Four 1.5 mm polyester cords make up a tassel that cats pull on. We need the piece that ties them to the toy.

It fits a hexagonal socket, 6.5 mm across flats and 2.9 mm deep, with its corners rounded to as much as 1.6 mm. Take the socket's floor as z = 0, outward positive. A slot of 4.5 x 4.8 mm, whose 4.8 mm sides face two of the hexagon's corners, goes on through the floor to z −3.9. There its back face slopes 15 degrees away from the two 4.8 mm sides, toward the outside. Behind it is free room to z −5.8.

A straight pull reaches 30 N, and cats also tug sideways and chew. The piece goes in by thumb, without tools, and comes out only when someone reaches it from behind. Outside, it may stand up to 13 mm above the socket's floor. 150,000 a year.

The cords are glued into a 3.8 mm bore, 10.2 mm deep, which just holds four of them side by side. Round it stands a hexagon of 6.3 mm, 11.6 mm long. The hexagon takes sideways tugs, so the snap doesn't have to.

Two legs, 1.1 x 4.4 mm, pass the slot and hook behind it. The hooks are undercut by the same 15 degrees as the seat, so a pull draws them outward and further in. At 30 N the legs see 3 MPa of plain tension. The hooks take the pull 0.8 mm outside the legs' middle, which adds 15 x 0.8 / (4.4 x 1.1² / 6) = 14 MPa of bending. That makes 17 MPa, well below the 60 MPa or so at which polycarbonate yields. The hooks press with 30 / (2 x 0.4 x 4.4) = 8.5 MPa. Pinching the legs from behind frees them.

Going in, each leg bends 0.4 mm over 4 mm, which strains it about 4%. That is a lot, and it is why the plug is polycarbonate. Repeated removal needs a test. Polycarbonate strained this far cracks from notches, so each leg's root has a radius of 0.4 mm on both broad faces. By handbook factors for a bent step, a nearly sharp corner of 0.1 mm would raise the strain 2.1 times, to over 8%, past the 6% or so at which polycarbonate yields. With 0.4 mm it rises 1.3 times, to about 5%, and the 17 MPa of a pull to 22 MPa.

On the outside the slot's edge is only 0.05 mm from the leg, so the radius there is a groove sunk into the shoulder. It leaves 1.2 mm of plastic to the bore. The legs' narrow sides still meet the shoulder in sharp corners, as the slot leaves only 0.2 mm there. The removal test should look for cracks at them.

CAD program (build123d, mm):

```python
"""Tassel plug. A hexagon that holds four cords, on two legs that snap into its socket; z = 0 is the shoulder."""

import math
from build123d import *

DRAFT = 1
FINE_DRAFT = 0.6
PLAY = 0.1
PLUG_AF, PLUG_L, PLUG_BORE = 6.3, 11.6, 3.8
PLUG_DEPTH = 10.2
LEG_OUT, LEG_T, LEG_W, LEG_L, LEG_BARB, HOOK_ANGLE = 2.2, 1.1, 4.4, 4, 0.45, 15
LEG_R = 0.4
CENTRE = [(0, 0)]


def drafted(sketch, start, end, draft=DRAFT):
    """The sketch drawn from z = start to z = end, narrowing on the way."""
    with BuildPart() as p:
        for face in sketch.faces():
            face = face.moved(Pos(0, 0, start))
            extrude(face if face.normal_at().Z * (end - start) > 0 else -face, amount=abs(end - start), taper=draft)
    return p.part


def slab(sketch, start, end):
    """The sketch drawn straight from z = start to z = end."""
    with BuildPart() as p:
        extrude(sketch.moved(Pos(0, 0, start)), amount=end - start, dir=(0, 0, 1))
    return p.part


def circles(d, places=CENTRE):
    with BuildSketch() as s:
        with Locations(*places):
            Circle(d / 2)
    return s.sketch


def hexagon(across_flats, corner=0):
    with BuildSketch() as s:
        RegularPolygon(across_flats / 2, 6, major_radius=False)
        if corner:
            fillet(s.vertices(), corner)
    return s.sketch


def lengthwise(sketch, y0, y1):
    """A sketch in (x, z), drawn from y = y0 to y = y1."""
    return slab(sketch, -y1, -y0).moved(Plane.XZ.location)


def both_sides(part):
    return [part, part.mirror(Plane.YZ)]


with BuildPart() as p:
    add(slab(hexagon(PLUG_AF, 1.5), 0, PLUG_L))
    fillet(p.edges().group_by(Axis.Z)[-1], 0.3)
    add(drafted(circles(PLUG_BORE), PLUG_L, PLUG_L - PLUG_DEPTH, FINE_DRAFT), mode=Mode.SUBTRACT)
    # Grooves in the shoulder that round the legs' roots on the outside, clear of the slot's edge
    add(both_sides(lengthwise(circles(2 * LEG_R, [(LEG_OUT + LEG_R, 0)]), -PLUG_AF / 2, PLUG_AF / 2)), mode=Mode.SUBTRACT)
    # Legs. Their hooks are undercut, so that a pull draws them further in: they bear 90 N, and let go only when pinched from behind
    inner, barb, tip = LEG_OUT - LEG_T, LEG_OUT + LEG_BARB, -LEG_L - 1.1
    throat = -LEG_L - LEG_BARB * math.tan(math.radians(HOOK_ANGLE))
    with BuildSketch() as leg:
        # The first two corners lie in the shoulder, so that the root can be rounded on the inside
        Polygon((inner - 2 * LEG_R, LEG_R), (inner - 2 * LEG_R, 0),
                (inner, 0), (inner + PLAY, tip), (LEG_OUT - 0.2, tip), (barb, -LEG_L - 0.3), (barb, -LEG_L), (LEG_OUT, throat), (LEG_OUT, 0), align=None)
        fillet(leg.vertices().sort_by_distance((inner, 0))[0], LEG_R)
    add(both_sides(lengthwise(leg.sketch, -LEG_W / 2, LEG_W / 2)))

result = p.part
```
